A small belt drive runs on the outside of a robot's forearm, at the wrist. It needs a cover that keeps out fingers and ink and continues the arm's shape. Datum: wrist axis, z outward from the flat cheek; x toward the elbow.

- Cheek: half-round about the axis at 39 mm radius, then 78 mm high, narrowing to 75 mm at x = 125, where the arm's full section stands up again.
- Two 26 mm pulleys at x = 0 and 87 with a belt between them, reaching z = 11.3.
- Motor plate, 63 × 57 mm with 3 mm corners, centred at x = 87, with slots for 1.5 mm of travel either way along x; its screw heads reach z = 5.
- M3 threads in the cheek at (70, ±33.5) and (119.5, ±32.5), and three more at radius 33 mm, at 135°, 180° and 225°. The screws of these three pass through the rim of the wrist's gear, which is flush with the cheek, and their threads start at z = −7.
- Eight gear screws on the same 33 mm radius, at 22.5° and every 45° from there, with 5.5 mm heads that reach z = 3.
- Taken off to tension the belt.
- Painted white with the arm. 200 a year.

The outside must flow into a cast arm whose section changes along its length. At 200 a year such a shape does not repay a mould, so it is sintered in PA12 and painted.

The shell has 2 mm walls and stands 14 mm off the cheek. That leaves 0.7 mm over the pulleys. It cannot be much lower, and there is no call for it to be higher. An end wall closes it toward the elbow and stops 0.4 mm short of the arm's step, so tolerance in the sintering does not jam it.

Seven bosses, 8.6 mm across, run from cheek to skin at the given threads, so the screws press on solid columns and not on the thin top. The pair at x = 70 just clears the motor plate, by 0.7 mm. The pair at x = 119.5 clears the plate's round corners by 0.8 mm, and by only 0.1 mm with the plate slid fully toward the elbow; a belt of the right length holds it near the middle. Screw heads sink into 6 mm counterbores, with their seats 10.5 mm above the cheek; at the rounded edges some stand up to about 2 mm proud. With the seven screws out, the whole belt drive lies open.

The part in CadQuery (millimetres):

```python
"""Belt cover. z = 0 is the arm's middle plane, 41 below the cheek; otherwise it lies as in the brief."""

import math
import cadquery as cq

DRAFT = 1.5
CLEAR = {3: 3.4}
FLAT17_PCD = 66
FORE_ROWS = [(0, 40, -45, 55, 22, 4), (60, 40, -45, 55, 22, 5), (122, 38.5, -45, 55, 23, 8), (152, 37.5, -40, 46, 31, 24), (188, 36.5, -36.5, 37, 34, 34), (257, 36, -36, 36, 35, 35)]
FORK_NEAR, FORK_NEAR_END = 41, 125
NEAR_RIM_SCREWS, NEAR_SCREWS = (135, 180, 225), [(70, 33.5), (70, -33.5), (119.5, 32.5), (119.5, -32.5)]
COVER_WALL = 2


def polar(d, angles):
    return [(d / 2 * math.cos(math.radians(a)), d / 2 * math.sin(math.radians(a))) for a in angles]


def block(x0, x1, y0, y1, z0, z1):
    return cq.Workplane("XY").box(x1 - x0, y1 - y0, z1 - z0, centered=False).translate((x0, y0, z0))


def pins(points, d, z0, z1):
    return cq.Workplane("XY", origin=(0, 0, z0)).pushPoints(points).circle(d / 2).extrude(z1 - z0)


def corner(half, top, r, way):
    """Three points of a rounded corner on the +y side, from the leaning side to the top (way 1) or bottom (-1)."""
    a = math.radians(DRAFT)
    z = top - way * r
    y = half - abs(z) * math.tan(a) - r / math.cos(a)
    return [(y + r * math.cos(t), z + way * r * math.sin(t)) for t in (a, math.pi / 4, math.pi / 2)]


def section(x, half, z0, z1, r0, r1):
    """A link's outline across x: a rounded box whose sides lean in from the parting by the draft."""
    u, v = corner(half, z1, r1, 1), corner(half, z0, r0, -1)
    mu, mv = [(-y, z) for y, z in u], [(-y, z) for y, z in v]
    return (
        cq.Workplane("YZ", origin=(x, 0, 0))
        .moveTo(half, 0)
        .lineTo(*u[0])
        .threePointArc(u[1], u[2])
        .lineTo(*mu[2])
        .threePointArc(mu[1], mu[0])
        .lineTo(-half, 0)
        .lineTo(*mv[0])
        .threePointArc(mv[1], mv[2])
        .lineTo(*v[2])
        .threePointArc(v[1], v[0])
        .close()
        .val()
    )


def round_end(x, half, z0, z1, r0, r1):
    """The half round that closes the first section."""
    u, v = corner(half, z1, r1, 1), corner(half, z0, r0, -1)
    return (
        cq.Workplane("YZ", origin=(x, 0, 0))
        .moveTo(0, z0)
        .lineTo(*v[2])
        .threePointArc(v[1], v[0])
        .lineTo(half, 0)
        .lineTo(*u[0])
        .threePointArc(u[1], u[2])
        .lineTo(0, z1)
        .close()
        .revolve(180, (0, 0, 0), (0, 1, 0))
    )


def eased(rows, count=20):
    """Rows at even steps, on curves that pass through the given ones without overshoot and run out level."""
    rates = [[(v - u) / (b[0] - a[0]) for u, v in zip(a, b)] for a, b in zip(rows, rows[1:])]
    level = [1] + [0] * (len(rows[0]) - 1)
    slopes = [level, *([2 * p * q / (p + q) if p * q > 0 else 0 for p, q in zip(a, b)] for a, b in zip(rates, rates[1:])), level]
    for i in range(count + 1):
        x = rows[0][0] + (rows[-1][0] - rows[0][0]) * i / count
        k = max(k for k in range(len(rows) - 1) if rows[k][0] <= x)
        h = rows[k + 1][0] - rows[k][0]
        t = (x - rows[k][0]) / h
        yield [(1 + 2 * t) * (1 - t) ** 2 * a + t * (1 - t) ** 2 * h * p + t * t * (3 - 2 * t) * b + t * t * (t - 1) * h * q
               for a, b, p, q in zip(rows[k], rows[k + 1], slopes[k], slopes[k + 1])]


def fore_skin(wall=0):
    """A lofted link, or with a wall the room in it. Its first section closes in a half round."""
    rows = [(x, half - wall, z0 + wall, z1 - wall, max(r0 - wall, 2.5), max(r1 - wall, 2.5)) for x, half, z0, z1, r0, r1 in FORE_ROWS]
    body = cq.Solid.makeLoft([section(*row) for row in eased(rows)])
    return cq.Workplane(obj=body).union(round_end(*rows[0]))


NEAR_HEADS = 51.5


def wrist_cover(z0, z1, cheek_end, screws):
    """The skin beyond a machined cheek, hollowed, with a boss at each screw."""
    end = cheek_end - 0.4
    room = (
        fore_skin(COVER_WALL)
        .cut(block(end - COVER_WALL, 300, -60, 60, -70, 70))
        .cut(pins(screws, 8.6, -70, 70))
    )
    return (
        fore_skin()
        .intersect(block(-50, end, -50, 50, z0, z1))
        .cut(room)
        .cut(pins(screws, CLEAR[3], z0, z1))
    )


screws = polar(FLAT17_PCD, NEAR_RIM_SCREWS) + NEAR_SCREWS
result = wrist_cover(FORK_NEAR, 70, FORK_NEAR_END, screws).cut(pins(screws, 6, NEAR_HEADS, 70))
```
